Behind a row of fittings on an underwater vehicle's back, up to 96 mm high apart from a slim beacon and the lifting eye, the flow needs a smooth run-out. This fairing gives it. Its datum is the end plane of the section ahead, whose flanks narrow from 112 mm wide, 20 mm below the hull's crown, to 93 mm wide, 77 mm above it. Up to 34 mm above the crown that section is hollow and flooded, and open toward this piece over a width of 92 mm. It sits on a hull of 265 mm outside radius, which offers two M5 blind threads, 8.2 mm deep, on the crown 35 and 95 mm aft of the datum. It dives to 300 m at up to 3.6 m/s and must flood and drain by itself. Yearly need: four.

A closed box would have to resist 3 MPa, so the piece is a shell open toward the hull, and only flow loads it: about 6.6 kPa over a cross-section of less than 0.01 m², some 60 N. PA12 with 4 mm walls carries that, and printing needs no mould for four a year.

It stands 95 mm above the crown, level with the main fittings, and runs out over about 160 mm with a rounded end. The flanks continue those of the section ahead, with a 0.6 mm gap. The underside is cut to the hull's radius.

Two 20 mm posts carry the screws. Each is bored 11.5 mm from the top down to a foot 8.1 mm above the hull, so short M5 screws reach the shallow threads and a key reaches them from above. A 4 mm hole in the roof lets air out, and an 8 mm hole in the front wall passes water. That hole alone doesn't drain the piece: its lower edge lies 8 mm above the crown, which leaves some 0.13 l in the hollow but for what seeps out under the edges, and a plain screw's bore keeps 9 cm³. So each flank has a notch 8 mm wide and some 4 mm high in its lower edge, midway between the posts, where the hull under the hollow is lowest. A 3 mm hole leads from each bore into the hollow, 0.5 mm above the foot.

CAD program (FreeCAD, mm):

```python
"""Dorsal tail.

X runs forward from the vehicle's stern, Z up from the hull's axis; the datum plane lies at X = 2000.
"""

import FreeCAD as App
import Part
from FreeCAD import Vector

VENT = 4  # every flooded hollow lets its air out at the top
CLEARANCE = {2.5: 2.7, 3: 3.4, 4: 4.5, 5: 5.5, 6: 6.6, 8: 9, 12: 13.5, 16: 17.5}  # ISO 273

HULL_R = 265
SECTION = 840  # three equal sections
HULL_X = [850 + k * SECTION for k in range(4)]
DORSAL_BASE = (245, 1830, 2735, 112)  # height, aft end, forward end, width
DORSAL_TOP = (360, 1878, 2655, 90)
DORSAL_ROUND, DORSAL_WALL, DORSAL_GAP = 10, 4, 0.6
WELL_X = (2000, 2310)
DORSAL_SCREW_X, DORSAL_FOOT, DORSAL_POST_D = ((1905, 1965), (2608, 2636)), 8.1, 20
PLAIN_WASHER = (5.3, 10, 1)  # ISO 7089, M5
FLOOD_HOLE = 8
DRAIN_NOTCH = (8, HULL_R - 1)  # width, top; the flanks' lower edges lie 5 to 6 under the crown
WEEP, WEEP_UP = 3, 2  # drains a screw's bore into the hollow; its middle lies this far above the foot


def round_bar(d, z0, z1, at=(0, 0)):
    return Part.makeCylinder(d / 2, z1 - z0, Vector(at[0], at[1], z0))


def block(x, y, z):
    return Part.makeBox(x[1] - x[0], y[1] - y[0], z[1] - z[0], Vector(x[0], y[0], z[0]))


def slot(z, aft, fore, width):
    """A round-ended outline, level at height z."""
    r = width / 2
    a, f = aft + r, fore - r
    return Part.Wire([
        Part.LineSegment(Vector(a, -r, z), Vector(f, -r, z)).toShape(),
        Part.Arc(Vector(f, -r, z), Vector(fore, 0, z), Vector(f, r, z)).toShape(),
        Part.LineSegment(Vector(f, r, z), Vector(a, r, z)).toShape(),
        Part.Arc(Vector(a, r, z), Vector(aft, 0, z), Vector(a, -r, z)).toShape(),
    ])


def dorsal_body(wall=0.0):
    outlines = []
    for (z, aft, fore, width), drop in ((DORSAL_BASE, 0), (DORSAL_TOP, wall)):
        outlines.append(slot(z - drop, aft + 1.2 * wall, fore - 1.2 * wall, width - 2 * wall))
    body = Part.makeLoft(outlines, True, True)
    top = DORSAL_TOP[0] - wall
    rim = [e for e in body.Edges if abs(e.CenterOfMass.z - top) < 0.01]
    return body.makeFillet(DORSAL_ROUND - wall, rim)


span = (HULL_X[1], WELL_X[0] - DORSAL_GAP)
vent = sum(DORSAL_SCREW_X[0]) / 2
screws = DORSAL_SCREW_X[0]

wide, high = (-HULL_R, HULL_R), (0, 2 * HULL_R)
room = dorsal_body(DORSAL_WALL).common(block((span[0] + DORSAL_WALL, span[1] - DORSAL_WALL), wide, high))
for x in screws:
    room = room.cut(round_bar(DORSAL_POST_D, *high, (x, 0)))

hull = Part.makeCylinder(HULL_R, WELL_X[1])
hull.rotate(Vector(0, 0, 0), Vector(0, 1, 0), 90)
length = dorsal_body().common(block(span, wide, high))
length = length.cut(hull)
length = length.cut(room)

length = length.cut(round_bar(VENT, DORSAL_TOP[0] - DORSAL_WALL - 1, DORSAL_TOP[0] + 1, (vent, 0)))
flood = Vector(span[1] - DORSAL_WALL - 1, DORSAL_POST_D + 4, HULL_R + 12)
length = length.cut(Part.makeCylinder(FLOOD_HOLE / 2, DORSAL_WALL + 2, flood, Vector(1, 0, 0)))

for x in screws:
    length = length.cut(round_bar(PLAIN_WASHER[1] + 1.5, HULL_R + DORSAL_FOOT, DORSAL_TOP[0] + 1, (x, 0)))
    length = length.cut(round_bar(CLEARANCE[5], HULL_R - 1, DORSAL_TOP[0], (x, 0)))

notch = block((vent - DRAIN_NOTCH[0] / 2, vent + DRAIN_NOTCH[0] / 2), wide, (0, DRAIN_NOTCH[1]))
length = length.cut(notch)  # through both flanks

for x in screws:
    weep = Vector(x, 0, HULL_R + DORSAL_FOOT + WEEP_UP)
    length = length.cut(Part.makeCylinder(WEEP / 2, DORSAL_POST_D / 2 + 0.4, weep, Vector(0, 1, 0)))

result = length
Part.show(result)
```
